A small DC motor needs a toothed wheel on its shaft to drive the first gear of a point motor's reduction train. 40,000 are needed a year. Distances run from the shaft's end, positive toward the motor.

- Shaft: 1.5 mm diameter, with a flat 0.5 mm from its axis over the last 2.9 mm.
- Driven gear: 36 teeth, module 0.3, 20° pressure angle, profile shift −0.4, axis 7.05 mm away, face from 1.1 to 2.6 mm.
- Reduction: 36 to 11.
- Room: a wall at 2.9 mm, and a fixed rib 1.15 mm beyond the shaft's end.
- Stall torque 0.4 mN m, up to 2,400 rpm, greased, indoors.
- It is pushed on by hand and must not slip or work off.

At 7.05 mm centres the 36-tooth gear leaves 11 teeth of module 0.3. So few would be undercut, so they get a profile shift of +0.4, which also thickens their roots. The load is tiny, 0.4 / 1.65 = 0.24 N, and moulded acetal runs quietly.

A plain press fit would have to carry the torque through a wall of 0.6 mm. Instead the bore has a flat that drives, and is only 0.02 mm smaller than the shaft, enough to centre it. A small chamfer at the mouth helps it on.

The far end is closed by 0.8 mm, which stops on the shaft's end and sets the position without a gauge. At 3.5 mm long the pinion covers the whole face of its mate and stays 0.2 mm off the wall. If it creeps, the rib catches it after 0.35 mm, with most of the bore still on the shaft.

The model, in CadQuery:

```python
"""Motor pinion. Its closed end lies on z = 0 and the motor is toward +z. The bore's floor, at z = 0.8, stops on the end of the shaft, from which the brief's distances run. The flat in its bore drives it; the light grip only centres it."""

import math
import cadquery as cq

LEAD_IN = 0.3
PRESSURE_ANGLE = 20
MODULE = 0.3
PINION_TEETH = 11
SHIFT = 0.4
BACKLASH = 0.15  # in modules, taken off the stronger gear of each mesh
PINION_DEPTHS = (0.9, 1.35)  # addendum and dedendum in modules
ROOT_ROUND = 0.22  # in modules
MOTOR_SHAFT_D = 1.5
MOTOR_FLAT = 0.5
MOTOR_PINION_L, MOTOR_PINION_CAP, MOTOR_PINION_GRIP = 3.5, 0.8, 0.02


def sin(angle):
    return math.sin(math.radians(angle))


def cos(angle):
    return math.cos(math.radians(angle))


def tan(angle):
    return math.tan(math.radians(angle))


def polar(radius, angle):
    return radius * cos(angle), radius * sin(angle)


def teeth(module, count, shift, backlash=0):
    """Involute teeth with one on -Y, as a closed outline."""
    pitch = module * count / 2
    addendum, dedendum = PINION_DEPTHS
    base, root, tip = pitch * cos(PRESSURE_ANGLE), pitch + module * (shift - dedendum), pitch + module * (shift + addendum)
    thick = module * (math.pi / 2 + 2 * shift * tan(PRESSURE_ANGLE) - backlash)

    def involute(radius):
        angle = math.acos(min(base / radius, 1))
        return math.tan(angle) - angle

    def half(radius):
        return math.degrees(thick / 2 / pitch + involute(pitch) - involute(radius))

    foot = root + ROOT_ROUND * module
    start, step = max(base, foot), 360 / count
    middle_r = start + 0.45 * (tip - start)
    middles = [-90 + k * step for k in range(count)]

    face = cq.Workplane("XY").moveTo(*polar(foot, middles[0] - half(foot)))
    for middle in middles:
        if foot < start:
            face = face.lineTo(*polar(start, middle - half(start)))
        face = (
            face.threePointArc(polar(middle_r, middle - half(middle_r)), polar(tip, middle - half(tip)))
            .lineTo(*polar(tip, middle + half(tip)))
            .threePointArc(polar(middle_r, middle + half(middle_r)), polar(start, middle + half(start)))
        )
        if foot < start:
            face = face.lineTo(*polar(foot, middle + half(foot)))
        face = face.threePointArc(polar(root, middle + step / 2), polar(foot, middle + step - half(foot)))
    return face.close()


bore = MOTOR_SHAFT_D - MOTOR_PINION_GRIP
flat_end = math.sqrt((bore / 2) ** 2 - MOTOR_FLAT**2)
shaft_hole = (
    cq.Workplane("XY")
    .workplane(offset=MOTOR_PINION_CAP)
    .moveTo(MOTOR_FLAT, flat_end)
    .threePointArc((-bore / 2, 0), (MOTOR_FLAT, -flat_end))
    .close()
    .extrude(MOTOR_PINION_L)
)

pinion = teeth(MODULE, PINION_TEETH, SHIFT, BACKLASH).extrude(MOTOR_PINION_L).cut(shaft_hole)
pinion = (
    pinion.faces(">Z")
    .edges()
    .filter(lambda e: math.hypot(e.Center().x, e.Center().y) < bore / 2)
    .chamfer(LEAD_IN / 2)
)

result = pinion
```
